The free end of a ball screw whips if nothing steadies it, so I want a small guide on its tip that runs inside the hollow steel rod the screw drives. The tip is Ø15 and 16 mm long, from a shoulder to its end face. An M6 screw with an Ø18 washer goes into that end.

The rod's bore is Ø28. The screw turns at up to 3,000 rpm while the rod slides over it at up to 500 mm/s. The rod is closed at its far end, so the air in it has to get past your part. There is no leg load here, only the screw's own sideways sag and shake. You can't count on grease. 180 a year.

The part spins with the screw against plain steel, so it should be a plastic that runs dry. Acetal does, and it turns cleanly from rod, with bore and outside in one chucking.

It is a plain ring, 16 mm long like the tip, so that the washer holds it against the shoulder. The outside is 27.6 mm, which gives 0.4 mm of play in the rod. That lets the screw run free when it is straight and catches it after 0.2 mm of whip. At 3,000 rpm a touching bush rubs at about 4.3 m/s, so it must not be a close fit.

The same gap is the airway. It has 17 mm² of area against the bore's 616 mm², so at 500 mm/s the air passes at some 18 m/s, which is no hindrance. The edges are chamfered 0.5 mm.

The part in FreeCAD (millimetres):

```python
"""Tip bush."""

import FreeCAD as App
import Part
from FreeCAD import Vector

LEAD_IN = 0.5
TIP_D = 15
TIP_L = 16
TIP_PLAY = 0.4
ROD_BORE = 28


def section(*steps):
    """Half the section of a turned piece, from (diameter, height); a third number breaks that corner by a chamfer."""
    points = [Vector(d / 2, 0, z) for d, z, *_ in steps]
    outline = []
    for k, (point, step) in enumerate(zip(points, steps)):
        neighbours = (points[k - 1], points[(k + 1) % len(points)])
        outline += [point + (other - point).normalize() * step[2] for other in neighbours] if len(step) > 2 else [point]
    return Part.Face(Part.makePolygon(outline + [outline[0]]))


def ring(bore, outside, low, high, edge=LEAD_IN):
    return section((bore, low, edge), (outside, low, edge), (outside, high, edge), (bore, high, edge))


bush = ring(TIP_D, ROD_BORE - TIP_PLAY, 0, TIP_L).revolve(Vector(0, 0, 0), Vector(0, 0, 1), 360)

result = bush
Part.show(result)
```
